- Carries heat from the back of a circuit board to a metal cover, behind the laser and driver dies of an optical module.
- Heat: half of 0.71 W, so about 0.36 W. The drop across the pad should stay under 3 K.
- Gap between board and cover: 0.8 mm, parallel faces.
- The cover's contact face is 7×10 mm with 1 mm corners, centred on the pad. The pad should not spread past it when squeezed.
- It is laid on the board before the cover comes down from above, and must stay in place meanwhile.
- The board must not be bent, so the pad has to be soft.
- 0 to 70 °C at the case; 100,000 a year.

With a fixed gap of 0.8 mm, a soft sheet of 1 mm is squeezed by 20%, enough to touch both faces without pressing hard on the board.

I choose ceramic-filled silicone at 3 W/mK, with one tacky face that holds it on the board until the cover closes. A 6 x 9 mm pad gives 0.8/(0.003 x 54) = 4.9 K/W, so 0.36 W costs 1.8 K.

The squeeze spreads its area by a quarter, to about 67 mm², which still fits the cover's 69 mm² face. A steel-rule die cuts it from sheet, so the outline is a plain rectangle with 0.5 mm corners.

The model, in FreeCAD:

```python
"""Thermal pad."""

import FreeCAD as App
import Part
from FreeCAD import Vector

CORNER = 0.5
PAD_T = 1
PAD = (6, 9)

pad = Part.makeBox(PAD[0], PAD[1], PAD_T, Vector(-PAD[0] / 2, -PAD[1] / 2, 0))
upright = [
    e for e in pad.Edges
    if abs(e.Vertexes[0].Z - e.Vertexes[1].Z) > PAD_T / 2
]
result = pad.makeFillet(CORNER, upright)

Part.show(result)
```
